The mast of our pallet wrapper has two long slots in its rear face. They leave a centre strip and two side lips loose at the bottom. One piece must tie these together, stop the lift and press its lower limit switch.

Measure from the mast's foot, at the middle of its rear face. The strip reaches 53 to each side, and the lips run from 70 to 110. M5 fixing points are 33 and 88 out on both sides, 20 up. The lift's two plates, 58 to 65 out and reaching 26 aft, must land 80 up. The switch's 7 mm plunger is 93 to the left and 17.6 aft. The deck's edge is 32 forward and its top 7 below. The carriage passes 34 aft.

The lift sets down 850 N. If its switch fails, the motor may add 2.2 kN; bending is then allowed, letting go is not. We need 300 a year.

One folded strip does all three jobs. It is 3.04 mm S235, 204 mm wide, laser-cut and bent twice. The upright part spans both slots, and four M5 screws tie lips and strip together.

At its top, a ledge turns 25 mm aft at the stop height. Its flat begins beyond the bend, 7 mm aft, so it carries the lift's plates over 18 of the 26 mm that they reach aft. Its width and depth also cover the switch's plunger, so switch and stop share one surface.

With 850 N at the middle of that flat, 14.5 mm from the middle of the upright's thickness, and about 50 mm of sheet working under each plate, the stress is 850 × 14.5 / 154 = 80 MPa. If the motor drives on, it rises to about 290 MPa. The ledge may then take a set, but the four screws share only 3 kN.

The lower leg runs 30 mm forward, 4 mm under the mast's foot. It covers the slots' ends and stops 2 mm short of the deck.

The part in CadQuery (millimetres):

```python
"""Foot strap. It ties the lips and the strip together and closes the mast's foot; its ledge trips the lower limit switch and stops the trolley.
The origin lies on the floor, 272 below the mast's foot and 182 forward of its rear face; +y is forward and +z is up."""

import cadquery as cq

T15 = 1.52
T2 = 1.9
T3 = 3.04
T5 = 4.76
BEND_R = {T15: 2, T2: 2, T3: 4, T5: 6}  # inside radius on the brake
CLEAR = {3: 3.4, 4: 4.5, 5: 5.5, 6: 6.6, 8: 9, 10: 11, 12: 13.5}

REAR = -150
MAST_X = 110
MAST_REAR = -182
MAST_FOOT = 272
STRIP_SCREWS = (-33, 33)
STRAP_Z = 292
STRAP_TOP = 352
LIMIT_X = -88


def edge_at(y, z):
    """The edge along x whose middle is nearest to (0, y, z)."""
    return cq.selectors.NearestToPointSelector((0, y, z))


strap = (
    cq.Workplane("YZ", origin=(-(MAST_X - 8), 0, 0))
    .polyline([
        (REAR - 2, MAST_FOOT - 4),
        (MAST_REAR, MAST_FOOT - 4),
        (MAST_REAR, STRAP_TOP),
        (MAST_REAR - 25, STRAP_TOP),
        (MAST_REAR - 25, STRAP_TOP - T3),
        (MAST_REAR - T3, STRAP_TOP - T3),
        (MAST_REAR - T3, MAST_FOOT - 4 - T3),
        (REAR - 2, MAST_FOOT - 4 - T3),
    ])
    .close()
    .extrude(2 * (MAST_X - 8))
)

# inside, then outside of the two bends
strap = (
    strap.edges("|X").edges(edge_at(MAST_REAR, MAST_FOOT - 4)).fillet(BEND_R[T3])
    .edges("|X").edges(edge_at(MAST_REAR - T3, STRAP_TOP - T3)).fillet(BEND_R[T3])
    .edges("|X").edges(edge_at(MAST_REAR - T3, MAST_FOOT - 4 - T3)).fillet(BEND_R[T3] + T3)
    .edges("|X").edges(edge_at(MAST_REAR, STRAP_TOP)).fillet(BEND_R[T3] + T3)
)

holes = (
    cq.Workplane("XZ", origin=(0, MAST_REAR - T3, STRAP_Z))
    .pushPoints([(x, 0) for x in (*STRIP_SCREWS, LIMIT_X, -LIMIT_X)])
    .circle(CLEAR[5] / 2)
    .extrude(-T3)
)

result = strap.cut(holes)
```
